Two stationary halves of an air actuator slide on each other and must not turn. One has a flat end face, zero for heights, with two M5 threads 46 mm from the axis plane and 12 mm apart. Inside a 75 mm diameter that face is recessed for a bearing and must stay open. The other half is 129 mm across, and its end comes down to 0.5 mm above that face. It carries a 6.35 mm pin pointing straight out, midway between the threads, to 92.6 mm from the axis. The pin's centre moves from 21 to 25.5 mm in height.

Please design the piece that ties them together. It also carries the customer's trip switch, which watches the pin: two M3 screws 20 mm apart, about 15 mm up, with some adjustment along the stroke. Only bearing drag acts on it, about 10 N at the pin. It may reach 105 mm from the axis. Dusty air; 600 a year.

With about 10 N to hold, a bent strip is enough. It is 2.5 mm S355 sheet, 30 mm wide, laser-cut, bent once and zinc-plated against rust.

The foot lies on the end face under two screws in 5.5 mm holes. It starts 38.5 mm from the axis, just outside the bearing recess.

The upright stands 68.5 mm out, 4 mm clear of the 129 mm body, and rises 31 mm. A slot open at the top straddles the pin, so the clip can be put on after the pin is fitted; chamfers at its mouth guide it. The slot is 6.7 mm wide, 0.35 mm more than the pin, and its floor lies 2.2 mm below the pin's lowest position.

Two 3.4 mm slots, 20 mm apart, give the switch 6 mm of adjustment along the stroke. They start more than 6 mm above the bend's 4 mm inside radius, so bending does not distort them.

The model, in FreeCAD:

```python
"""Anti-rotation clip. Its foot lies under the piston's face, and its fork straddles the pin. The user's switch screws to it, senses the pin and dumps the air."""

import FreeCAD as App
import Part
from FreeCAD import Vector

CLIP_T, CLIP_W, CLIP_TOE, CLIP_R, CLIP_H, CLIP_BEND, CLIP_CORNER = 2.5, 30, 38.5, 68.5, 31, 4, 3
CLIP_SLOT, CLIP_SLOT_H, CLIP_LEAD, CLIP_HOLE = 6.7, 19, 1, 5.5
SWITCH_SLOT, SWITCH_SLOT_H, SWITCH_ADJUST, SWITCH_PITCH = 3.4, 15, 6, 20  # for the M3 screws of the trip switch
CLIP_SCREWS = [(46, -6), (46, 6)]

side = [(CLIP_TOE, -CLIP_T), (CLIP_R + CLIP_T, -CLIP_T), (CLIP_R + CLIP_T, CLIP_H), (CLIP_R, CLIP_H), (CLIP_R, 0), (CLIP_TOE, 0)]
profile = Part.makePolygon([Vector(x, -CLIP_W / 2, z) for x, z in side + side[:1]])
clip = Part.Face(profile).extrude(Vector(0, CLIP_W, 0))

# Bend, inside and outside
inner = [e for e in clip.Edges if e.CenterOfMass.isEqual(Vector(CLIP_R, 0, 0), 1e-4)]
clip = clip.makeFillet(CLIP_BEND, inner)
outer = [e for e in clip.Edges if e.CenterOfMass.isEqual(Vector(CLIP_R + CLIP_T, 0, -CLIP_T), 1e-4)]
clip = clip.makeFillet(CLIP_BEND + CLIP_T, outer)

# Corners at the top and at the toe
corners = [
    e for e in clip.Edges
    if abs(abs(e.CenterOfMass.y) - CLIP_W / 2) < 1e-4
    and (abs(e.CenterOfMass.z - CLIP_H) < 1e-4 or abs(e.CenterOfMass.x - CLIP_TOE) < 1e-4)
]
clip = clip.makeFillet(CLIP_CORNER, corners)

# Fork slot, with the lead at its mouth
r = CLIP_SLOT / 2
fork = Part.makePolygon([
    Vector(CLIP_R, -r, CLIP_SLOT_H),
    Vector(CLIP_R, -r, CLIP_H - CLIP_LEAD),
    Vector(CLIP_R, -r - CLIP_LEAD, CLIP_H),
    Vector(CLIP_R, r + CLIP_LEAD, CLIP_H),
    Vector(CLIP_R, r, CLIP_H - CLIP_LEAD),
    Vector(CLIP_R, r, CLIP_SLOT_H),
])
root = Part.Arc(Vector(CLIP_R, r, CLIP_SLOT_H), Vector(CLIP_R, 0, CLIP_SLOT_H - r), Vector(CLIP_R, -r, CLIP_SLOT_H))
cutters = [Part.Face(Part.Wire(fork.Edges + [root.toShape()])).extrude(Vector(CLIP_T, 0, 0))]

# Switch slots
r = SWITCH_SLOT / 2
low, high = SWITCH_SLOT_H - SWITCH_ADJUST / 2, SWITCH_SLOT_H + SWITCH_ADJUST / 2
for y in (-SWITCH_PITCH / 2, SWITCH_PITCH / 2):
    slot = Part.Wire([
        Part.LineSegment(Vector(CLIP_R, y - r, low), Vector(CLIP_R, y - r, high)).toShape(),
        Part.Arc(Vector(CLIP_R, y - r, high), Vector(CLIP_R, y, high + r), Vector(CLIP_R, y + r, high)).toShape(),
        Part.LineSegment(Vector(CLIP_R, y + r, high), Vector(CLIP_R, y + r, low)).toShape(),
        Part.Arc(Vector(CLIP_R, y + r, low), Vector(CLIP_R, y, low - r), Vector(CLIP_R, y - r, low)).toShape(),
    ])
    cutters.append(Part.Face(slot).extrude(Vector(CLIP_T, 0, 0)))

# Screw holes in the foot
for x, y in CLIP_SCREWS:
    cutters.append(Part.makeCylinder(CLIP_HOLE / 2, CLIP_T, Vector(x, y, -CLIP_T)))

result = clip.cut(cutters)
Part.show(result)
```
